- Plate in the belly of an underwater vehicle; it carries a downward camera and a Doppler velocity log, and comes off downward with both.
- Datum: centre of the opening in the nose, on its seat; y aft, z up.
- Opening: slot shape, 120.6 mm long and 94.6 mm wide. A guard on each side of it, with none ahead or aft, ends at z = -33, and nothing on the plate may stand lower.
- The nose has a screw hole each side at x = ±37, y = 8, for 4.2 mm tapping screws.
- Log at y = -23: 66 mm across, 25 mm tall, facing down, 170 g. Two M3 threads in its back at x = ±20; its lead's plug is 16 mm.
- Camera at y = 34: front ring 42 mm across, put in from above, window 27 mm. Its clamp has two 3.5 mm tapping screws at x = ±27.
- Sea water to 600 m, flooded on both sides; 20 a year.

With water on both sides the plate sees no pressure, only the instruments' weight and knocks. Printed PA12 powder suits the pockets from two sides, and 20 a year would not pay for a mould.

The plate is 22 mm thick, which buries 19 mm of the log and 20 mm of the camera. It ends 11 mm above the lower ends of the two guards, and the log 5 mm. It leaves 0.3 mm round its edge.

The log enters from below into a 66.6 mm pocket and hangs from a 3 mm roof. A 17 mm hole there passes its 16 mm plug. The camera enters from above into a 42.6 mm pocket, 20 mm deep, and rests on a 2 mm lip. The lip's 35 mm hole clears the 27 mm window. Between the two pockets 2.4 mm of wall is left.

The holding screws' heads sit 17 mm up in the plate, with 5 mm under them, so nothing catches on the seabed. The lower edge is chamfered by 2 mm.

The part in CadQuery (millimetres):

```python
"""Sensor head. Black plate under the nose that carries the velocity log and the downward camera.

The origin is on the hull's axis, at the nose's aft end; the brief's datum lies at (0, -148, -82). y runs aft and z up, as in the brief.
"""

import cadquery as cq

PLUG_R = 8
EYE_D = 35
HEAD_Y, HEAD_L, HEAD_W, HEAD_BOTTOM, HEAD_TOP = -148, 120, 94, -104, -82
HEAD_SCREW = (37, -140)
DVL_Y = -171
DVL_R = 33
DVL_SCREW_X = 20
KEEL_CAMERA_Y = -114
PLUG_WAY_R = PLUG_R + 0.5
PLAY = 0.3  # all round the log and the camera's ring in their pockets
FLOOR = 3  # under a screw's head
BEZEL_R = 21
OPTICS_POCKET = 20
CLAMP_EAR = 27
CLEAR = {3: 3.4, 3.5: 4, 4: 4.5, 4.2: 4.7, 5: 5.5, 6: 6.6}
PILOT = {3.5: 2.7, 4.2: 3.3}


def both_sides(x):
    """A point on the port side, and its twin to starboard."""
    return [(x, 0), (-x, 0)]


head = (
    cq.Workplane("XY", origin=(0, HEAD_Y, HEAD_BOTTOM))
    .slot2D(HEAD_L, HEAD_W, 90)
    .extrude(HEAD_TOP - HEAD_BOTTOM)
    .faces("<Z")
    .edges()
    .chamfer(2)
)

# The velocity log's pocket, open below, with its plug and screws through the floor
head = (
    head.faces("<Z")
    .workplane(origin=(0, DVL_Y, HEAD_BOTTOM))
    .cboreHole(2 * PLUG_WAY_R, 2 * (DVL_R + PLAY), HEAD_TOP - FLOOR - HEAD_BOTTOM)
    .faces(">Z")
    .workplane(origin=(0, DVL_Y, HEAD_TOP))
    .pushPoints(both_sides(DVL_SCREW_X))
    .hole(CLEAR[3])
)

# The camera's pocket, open above, with its eye and clamp screws
head = (
    head.faces(">Z")
    .workplane(origin=(0, KEEL_CAMERA_Y, HEAD_TOP))
    .cboreHole(EYE_D, 2 * (BEZEL_R + PLAY), OPTICS_POCKET)
    .faces(">Z")
    .workplane(origin=(0, KEEL_CAMERA_Y, HEAD_TOP))
    .pushPoints(both_sides(CLAMP_EAR))
    .hole(PILOT[3.5], 12)
)

# The head's own screws, from below
head = (
    head.faces("<Z")
    .workplane(origin=(0, HEAD_SCREW[1], HEAD_BOTTOM))
    .pushPoints(both_sides(HEAD_SCREW[0]))
    .cboreHole(CLEAR[4.2], 9, HEAD_TOP - 5 - HEAD_BOTTOM)
)

result = head
```
